- Removable plate on a servo motor's side, through which the robot's harness enters. The harness's plugs must pass its opening.
- Datum: the motor's side face, z = 0 outward, centred on the window.
- Window: 28 x 25 mm, the longer side across the motor. M4 threads, 7.5 mm deep, stand 22 mm to each side of the centre.
- The flat face around it measures 60 x 38 mm.
- A rubber gasket 1.5 mm thick seals when squeezed by a fifth.
- Cable gland or blanking plug: M25 x 1.5, thread 7 mm long, hexagon 27 mm across flats.
- Must be earthed through its seat. IP65; the harness may tug at the gland.
- Outward room: 21 mm from the motor's side face, plug included.
- Quantity: 6,000 a year.

The M25 thread needs more depth than the rest of the plate, so a boss 31 mm across brings the thickness to 8 mm, for the gland's 7 mm of thread. Elsewhere 5 mm is enough. The boss leaves about 3 mm of metal round the thread.

The plate is 58 by 36 mm, inside the flat face on every side. It leaves 5.5 mm of gasket along each of the window's longer sides.

It is die-cast in A380 with its opening cored, then faced, drilled and tapped. The sides lean 3° for release.

Two feet, 7 mm across and 1.2 mm high, surround the screw holes. They land on the motor when the gasket is squeezed from 1.5 to 1.2 mm, and they are left bare to earth the plate. The M4 heads stay about 3 mm clear of the gland's hexagon, so a spanner-tightened plug turns freely past them. The two screws alone locate the plate.

CAD program (CadQuery, mm):

```python
"""Gland cover."""

import cadquery as cq

SCREW_HOLE = {3: 3.4, 4: 4.5, 5: 5.5}
INNER_DRAFT = 1.5
GASKET_GAP = 1.2
FOOT_D = 7
PORT_SCREW_Y = 22
PORT_SCREW = (4, 12)
GLAND_COVER, GLAND_COVER_R, GLAND_BOSS = (58, 36, 5), 6, (31, 8)
GLAND_THREAD = 25


PORT_SCREWS = [(side * PORT_SCREW_Y, 0) for side in (-1, 1)]


def feet(screws):
    return (
        cq.Workplane("XY")
        .workplane(invert=True)
        .pushPoints(screws)
        .circle(FOOT_D / 2)
        .extrude(GASKET_GAP, taper=2 * INNER_DRAFT)
    )


def gland_cover_casting():
    """The gland cover without its holes. z = 0 lies on the gasket."""
    width, height, thick = GLAND_COVER
    outline = cq.Sketch().rect(width, height).vertices().fillet(GLAND_COVER_R).reset()
    plate = cq.Workplane("XY").placeSketch(outline).extrude(thick, taper=2 * INNER_DRAFT)
    boss = (
        cq.Workplane("XY", origin=(0, 0, thick))
        .circle(GLAND_BOSS[0] / 2)
        .extrude(GLAND_BOSS[1] - thick, taper=2 * INNER_DRAFT)
    )
    cover = plate.union(boss)
    cover = cover.faces("|Z").faces(">Z[-2]").edges().fillet(0.8)
    return cover.union(feet(PORT_SCREWS))


result = (
    gland_cover_casting()
    .faces(">Z")
    .workplane(origin=(0, 0, 0))
    .hole(GLAND_THREAD)
    .pushPoints(PORT_SCREWS)
    .hole(SCREW_HOLE[PORT_SCREW[0]])
)
```
